This is the table that users bolt their tooling to: M6 screws, often undone, with plates that must go back to the same place. It carries 8,800 N.

x and y from its middle, z from its underside:

- It lies on a carriage with M4 threads at (±68.5, ±91), (±68.5, ±27.5), (±25, ±91) and (±25, ±13), and 4 mm dowels at (68.5, -44) and (-68.5, 44).
- Guide blocks lie below at (±45, ±61), each with screws on a 26 mm square.
- A fixed ridge of radius 31.5 about a line at z -28.5 runs under it lengthwise.
- Steel sealing strips, 28 wide at x ±45, slide 0.5 below it and must not be touched by screws or dirt.
- End covers fix at x ±67.5, wiper springs at ±39 and ±51, all M3 at z 3.

Keep to 150 wide, 225 long and z 15. Volume: 1,000 a year.

The ridge rises 3 mm into the plate along its whole length. An extrusion in 6061-T6 gives that tunnel without milling it; the plate is then sawn, faced on both sides and anodised.

It is 149 x 220 and 9 thick. The tunnel has a radius of 32.1, a gap of 0.6, and leaves 4.9 above its crown. The middle 35 mm lies 0.5 lower, so tooling rests on two solid pads and not on that thin part.

Threads cut in aluminium would wear, so all M6 points are M8 threads for steel inserts. Four lie at (±65.5, ±60). Fourteen more follow the guide blocks' screw pattern. These lie above the strips, so they have a seat for the collar of a closed insert.

The pattern's last two places, at opposite corners, are 6 mm H7 bores with closed floors, which bring a tool plate back to its position.

CAD program (build123d, mm):

```python
"""Top plate. x and y run from its middle, but its underside lies at z = 61, not at 0."""

import math
from build123d import *

WIDTH = 150
HALF = WIDTH / 2
TABLE_Z = 70  # top of this plate
SCREW_Z = 32.5
LANE_X = 45  # guide blocks and sealing strips
LEAD_IN = 0.5  # chamfer of a bore that is given no other
PIN_FIT = 0.02  # dowel holes are reamed this much under the pin where it is pressed in, and over it where it slips
SIDES = (1, -1)
TAP_DRILL = {3: 2.5, 4: 3.3, 5: 4.2, 6: 5, 8: 6.8, 16: 14.5}
CLEARANCE = {3: 3.4, 4: 4.5, 5: 5.5, 6: 6.6}
COUNTERBORE = {3: 6.2, 4: 7.5, 5: 9.5, 6: 11}
BLOCK_GRID = 26
BLOCK_Y = 61
BLOCKS = [(s * LANE_X, e * BLOCK_Y) for s in SIDES for e in SIDES]
BLOCK_SCREWS = [(x + s * BLOCK_GRID / 2, y + e * BLOCK_GRID / 2) for x, y in BLOCKS for s in SIDES for e in SIDES]
RIDGE_R = 31.5
TABLE_L, TABLE_W, TABLE_CHAMFER = 220, 149, 1.5
TABLE_X = TABLE_W / 2
TABLE_RELIEF_W, TABLE_RELIEF = 35, 0.5  # the middle lies below the two mounting pads
TABLE_SCREWS = [(s * x, e * y) for s in SIDES for e in SIDES for x, y in ((68.5, 91), (68.5, 27.5), (25, 91), (25, 13))]
INSERTS = [(s * 65.5, e * 60) for s in SIDES for e in SIDES]
LOCATING_BORES = [BLOCK_SCREWS[0], BLOCK_SCREWS[-1]]
PAYLOAD_THREADS = BLOCK_SCREWS[1:-1]
LOCATING_D = 6
LOCATING_DEPTH = 7
INSERT_SINK = 0.2
COLLAR_D = 9
COLLAR_T = 0.8
SINK = 4.5  # counterbores of the M4 screws
RUN_GAP = 0.6  # between this plate and the ridge
DECK_Z = 61
TUNNEL_R = RIDGE_R + RUN_GAP
TABLE_DOWELS = [(68.5, -44), (-68.5, 44)]
TABLE_DOWEL_D = 4
TABLE_DOWEL_DEPTH = 5.5
END_SCREW_Z, END_FACE_THREAD = 64, (8, 10)  # lid and spring screws in the ends of the top plate
LID_SCREW_X = 67.5
LEAF_PITCH = 12
LEAF_SCREW_X = [s * LANE_X + e * LEAF_PITCH / 2 for s in SIDES for e in SIDES]
END_FACE_X = [LID_SCREW_X, *LEAF_SCREW_X, -LID_SCREW_X]
DOWN_FROM = (Align.CENTER, Align.CENTER, Align.MAX)


def outline(corners):
    """A sketch through corners (x, y), or (x, y, radius) where the corner is rounded."""
    points = [c[:2] for c in corners]
    if sum(a[0] * b[1] - b[0] * a[1] for a, b in zip(points, points[1:] + points[:1])) < 0:
        points.reverse()
    with BuildSketch() as sketch:
        Polygon(*points, align=None)
        for radius in sorted({c[2] for c in corners if len(c) > 2}):
            places = [c[:2] for c in corners if c[2:] == (radius,)]
            fillet([v for v in sketch.vertices() if any(math.dist((v.X, v.Y), p) < 1e-6 for p in places)], radius)
    return sketch.sketch


def symmetric(right):
    """The outline that has these corners on the right and their mirror images on the left."""
    return outline(right + [(-c[0], *c[1:]) for c in reversed(right)])


def across(y):
    """The cross-section plane at y, facing -y."""
    return Plane.XZ.offset(-y)


def facing(point, normal):
    """A place on a face, with its z along the outward normal."""
    return Location(Plane(point, x_dir=(0, 1, 0) if normal[0] else (1, 0, 0), z_dir=normal))


def drilled(d, depth):
    """A hole into the face at each current location."""
    Cylinder(d / 2, depth, align=DOWN_FROM, mode=Mode.SUBTRACT)


def bored(d, depth, lead=LEAD_IN):
    """A hole with a lead-in chamfer."""
    drilled(d, depth)
    Cone(d / 2, d / 2 + lead, lead, align=DOWN_FROM, mode=Mode.SUBTRACT)


def tapped(size, thread, drill=None):
    """A metric thread, and the tap drill's hole beneath it if it is blind."""
    drilled(size, thread)
    if drill:
        drilled(TAP_DRILL[size], drill)


def counterbored(size, sink, depth):
    """A clearance hole with room for a socket head."""
    drilled(CLEARANCE[size], depth)
    drilled(COUNTERBORE[size], sink)


def top_plate_section(stock=0.0):
    """A flat bar with chamfered edges, two raised mounting pads and the tunnel for the ridge."""
    pad, top = TABLE_RELIEF_W / 2, TABLE_Z + stock
    with BuildSketch() as sketch:
        add(symmetric([(TABLE_X, DECK_Z - stock), (TABLE_X, TABLE_Z - TABLE_CHAMFER), (TABLE_X - TABLE_CHAMFER - stock, top), (pad, top), (pad, TABLE_Z - TABLE_RELIEF, 0.4)]))
        with Locations((0, SCREW_Z)):
            Circle(TUNNEL_R, mode=Mode.SUBTRACT)
    return sketch.sketch


thickness, end = TABLE_Z - DECK_Z, TABLE_L / 2
with BuildPart() as part:
    extrude(across(0) * top_plate_section(), end, both=True)
    side = symmetric([(end, DECK_Z), (end, TABLE_Z - TABLE_RELIEF), (end - TABLE_RELIEF, TABLE_Z)])  # chamfers the ends of the pads
    extrude(Plane.YZ * side, HALF, both=True, mode=Mode.INTERSECT)
    with Locations(Plane.XY.offset(TABLE_Z)):
        with Locations(*TABLE_SCREWS):
            counterbored(4, SINK, thickness)
        with Locations(*INSERTS):
            tapped(8, thickness)
        with Locations(*PAYLOAD_THREADS):
            tapped(8, thickness)
            drilled(COLLAR_D + 0.2, INSERT_SINK + COLLAR_T)
        with Locations(*LOCATING_BORES):
            bored(LOCATING_D, LOCATING_DEPTH, 0.3)
            drilled(LOCATING_D - 0.2, LOCATING_DEPTH + 0.6)
    with Locations(*[facing((x, y, DECK_Z), (0, 0, -1)) for x, y in TABLE_DOWELS]):
        bored(TABLE_DOWEL_D + PIN_FIT, TABLE_DOWEL_DEPTH, 0.3)
    with Locations(*[facing((x, e * end, END_SCREW_Z), (0, e, 0)) for x in END_FACE_X for e in SIDES]):
        tapped(3, *END_FACE_THREAD)

result = part.part
```
